Please design the base of a 1.2 kg indoor model car; everything bolts to it. Datum: centre line, front axle, and the base's top face, 20 mm above ground. Yearly need: 2,000.

- Two gearmotors, 37 mm round, faces pointing outward at 55.7 mm each side. Shafts 148.5 behind the axle, 13 up; gearbox centres 7 higher. Face: six M3 on a 31 circle about the gearbox centre, two of them level with it, 12 mm boss round the shaft.
- Kingpin sleeves, 2.95 mm, at ±59.5 on the axle line.
- M3 positions (across, positive to the car's left; behind axle): knuckle posts ±44.5, ±6; deck posts ±32, 44.5 and 114; servo bracket 34 and -14, 15 and 25; bumper posts 0 and ±41.5, -47.5.
- Front tyres, 66 x 27, centred 15 outboard of the kingpins, turn 27 degrees either way.
- Bumper foam ends 58 ahead of the axle and must touch walls first.

Keep 10 mm clear underneath.

One piece has to hold both motors square and both kingpins in place, so I bend the motor flanges up from the floor instead of bolting on brackets. 5052-H32 takes a 2 mm inside bend in 2 mm sheet. At 2,000 a year, laser and brake avoid a press tool.

Halfway between the axles the floor is about 94 mm wide. The car's 12 N at mid-span gives 7 MPa and 0.2 mm of sag.

The front tyres' inner corners swing in to about 47 mm from the centre line. The floor therefore narrows to about 40 or less there, and two tapered horns reach out to the kingpins, each rounded at 5 mm about its 3.1 mm hole. The nose stops at 54, leaving the foam 4 mm proud.

Beside each flange the edge steps in 1 mm to where the bend starts. The M3 motor holes are drilled after bending, straight through both flanges, so the two patterns line up.

CAD program (build123d, mm):

```python
"""Chassis. z = 0 is the floor's underside, 2 below the brief's datum; the car faces -y, and +x is its left.

AXLE_Z, MOTOR_Z, FLOOR_Z and FLOOR_TOP are heights above the ground.
"""

import math
from build123d import *

SIDES = (1, -1)
WHEELBASE = 148.5
TYRE_R = 33
AXLE_Z = TYRE_R
SHEET, BEND_R = 2, 2
FLOOR_Z = 18
FLOOR_TOP = FLOOR_Z + SHEET
M3_CLEAR = 3.4
NOSE_Y, TAIL_Y = -54, 174
WING_X, WING_Y, CHEEK_X, NECK_X = 63, -41, 36.5, 30.5
NOSE = [(59, NOSE_Y, 16), (WING_X, WING_Y, 1)]
NECK_Y = (-24.5, -12.5)
FLOOR_X, FLARE_Y = 54.7, 119
KINGPIN_X, HORN_R, HORN_ANGLE = 59.5, 5, 18
HORN_ROOT_R = 7  # it leaves a full web beside the servo bracket's hole
BUMPER_HOLES = [(x, -47.5) for x in (-41.5, 0, 41.5)]
POST_X = 44.5
POST_Y = 6
KNUCKLE_HOLES = [(side * POST_X, y) for side in SIDES for y in (-POST_Y, POST_Y)]
DECK_HOLES = [(side * 32, y) for side in SIDES for y in (44.5, 114)]
FLANGE_X, FLANGE_R = 55.7, 20.5
RELIEF = 2  # beside each flange the edge steps in to where the bend starts
SHAFT_OFFSET = 7
BOSS_D = 12
FACE_R = 15.5
MOTOR_Z = AXLE_Z + SHAFT_OFFSET
FACE_HOLES = [(FACE_R * math.cos(math.radians(a)), FACE_R * math.sin(math.radians(a))) for a in range(0, 360, 60)]
PIVOT_HOLE = 3.1
SERVO_X = 10
EAR_HOLE_X = 24
BRACKET_ROWS = (15, 25)
BRACKET_HOLES = [(SERVO_X + side * EAR_HOLE_X, y) for side in SIDES for y in BRACKET_ROWS]


def outline(corners):
    """A face through corners (x, y) or (x, y, radius)."""
    with BuildSketch() as sketch:
        Polygon(*[corner[:2] for corner in corners], align=None)
        for x, y, *radius in corners:
            if radius:
                fillet(sketch.vertices().sort_by_distance((x, y, 0))[0], radius[0])
    return sketch.sketch


def mirrored(half):
    """The corners of a left half, followed by those of the right half."""
    return half + [(-x, *rest) for x, *rest in reversed(half)]


def bend_section(centre, start, angle):
    """The section of a sheet bend about centre, from the direction start through angle."""
    with BuildSketch() as sketch:
        with BuildLine():
            inner = CenterArc(centre, BEND_R, start, angle)
            outer = CenterArc(centre, BEND_R + SHEET, start, angle)
            Line(inner @ 0, outer @ 0)
            Line(inner @ 1, outer @ 1)
        make_face()
    return sketch.sketch


def horn_tip():
    """The corner whose rounding is centred on the kingpin."""
    return (KINGPIN_X + HORN_R / math.sin(math.radians(HORN_ANGLE)), 0, HORN_R)


def floor_sketch():
    """The flat of the floor, up to the flanges' bends."""
    bend_x = FLANGE_X - BEND_R
    half = [*NOSE, (CHEEK_X, WING_Y, 10), (CHEEK_X, NECK_Y[0], 4.5), (NECK_X, NECK_Y[0], 1), (NECK_X, NECK_Y[1], 1), (CHEEK_X, NECK_Y[1], 3),
            horn_tip(), (CHEEK_X, -NECK_Y[1], HORN_ROOT_R), (FLOOR_X, FLARE_Y, 20), (FLOOR_X, TAIL_Y, 1)]
    relief = outline(mirrored([(FLANGE_R + RELIEF, bend_x), (FLANGE_R + 2 * RELIEF, bend_x + RELIEF)]))
    with BuildSketch() as sketch:
        add(outline(mirrored(half)))
        for side in SIDES:
            add(Pos(0, WHEELBASE) * Rot(0, 0, -90 * side) * relief, mode=Mode.SUBTRACT)
        with Locations(BUMPER_HOLES + KNUCKLE_HOLES + BRACKET_HOLES + DECK_HOLES):
            Circle(M3_CLEAR / 2, mode=Mode.SUBTRACT)
        with GridLocations(2 * KINGPIN_X, 0, 2, 1):
            Circle(PIVOT_HOLE / 2, mode=Mode.SUBTRACT)
    return sketch.sketch


def flange_sketch():
    """A motor flange, from the end of its bend upward."""
    centre = MOTOR_Z - FLOOR_TOP - BEND_R
    with BuildSketch() as sketch:
        with BuildLine():
            Polyline((-FLANGE_R, centre), (-FLANGE_R, 0), (FLANGE_R, 0), (FLANGE_R, centre))
            CenterArc((0, centre), FLANGE_R, 0, 180)
        make_face()
        with Locations((0, centre - SHAFT_OFFSET)):
            Circle(BOSS_D / 2 + 0.15, mode=Mode.SUBTRACT)
    return sketch.sketch


with BuildPart() as part:
    extrude(floor_sketch(), SHEET)
    for side in SIDES:
        root = Plane((side * (FLANGE_X - BEND_R), WHEELBASE, SHEET + BEND_R), x_dir=(side, 0, 0), z_dir=(0, -side, 0))
        extrude(root * bend_section((0, 0), -90, 90), FLANGE_R, both=True)
        flange = Plane((side * FLANGE_X, WHEELBASE, SHEET + BEND_R), x_dir=(0, side, 0), z_dir=(side, 0, 0))
        extrude(flange * flange_sketch(), SHEET, dir=flange.z_dir)
    with BuildSketch(Plane.YZ):
        with Locations([(WHEELBASE + y, MOTOR_Z - FLOOR_Z + z) for y, z in FACE_HOLES]):
            Circle(M3_CLEAR / 2)
    extrude(amount=FLANGE_X + 2 * SHEET, both=True, mode=Mode.SUBTRACT)

result = part.part
```
